In each lower corner of a cleanroom etcher's stand, where a side rail meets a cross rail (both 304 tube, 25 mm high, 2 mm wall), one piece has to hold a castor and a levelling foot. Measured from the corner between the rails' inner faces, at their underside, the castor's M12 stem enters 24 mm deep from below at 18 mm along the cross rail and 20 mm out from it, and the foot's M16 stud at 145 mm along and 20 mm out; on the generator's side a 25 mm square runner also ends against the piece, 16 mm along and 40 mm out, and at the front there a 24 mm generator foot rests 25 mm up, 16 mm along and 25 mm out. The 270 kg machine may stand on three points, each wheel trails its stem by 28 mm, and we need 80 a year.

By the usual rule, three points share the load, 90 kg or 883 N each. A tube like the rails won't do here: its 2 mm wall would hold a single turn of the M16 thread. I use solid 304 flat bar, 40 x 25 mm, sawn to 195 mm, drilled and tapped. It welds straight to the stand and is passivated with it.

The 25 mm thickness brings the bar flush with the rails above and below. Both threads go right through. The castor's stem ends 1 mm under the top, so the generator's foot still sits flat over it.

One long side and one end lie against the rails, so the bar can be welded along both. With its wheel turned away, the castor's load acts 48 mm from the cross rail (20 + 28), which gives that joint 42.4 N·m (883 N x 48 mm). The 40 mm width meets the runner and leaves 12 mm of metal on each side of the M16 thread. The bar runs 50 mm past the foot's axis.

The model, in CadQuery:

```python
"""Foot bar.

The origin is at the underside, in the middle of the end that meets the side rail: 20 mm out from the corner between the rails.
y runs along the cross rail, z up.
"""

import cadquery as cq

TUBE = 25
FLAT_TUBE = 50
STAND_HALF = 540
STAND_INNER = STAND_HALF - FLAT_TUBE
FOOT_BAR_W, FOOT_BAR_L = 40, 195
FOOT_Y, CASTOR_Y, FOOT_THREADS = 345, 472, (16, 12)

result = cq.Workplane("XY").box(FOOT_BAR_W, FOOT_BAR_L, TUBE, centered=(True, False, False))
for y, d in zip((FOOT_Y, CASTOR_Y), FOOT_THREADS):
    result = (
        result.faces(">Z")
        .workplane(origin=(0, STAND_INNER - y, TUBE))
        .hole(d)
    )
```
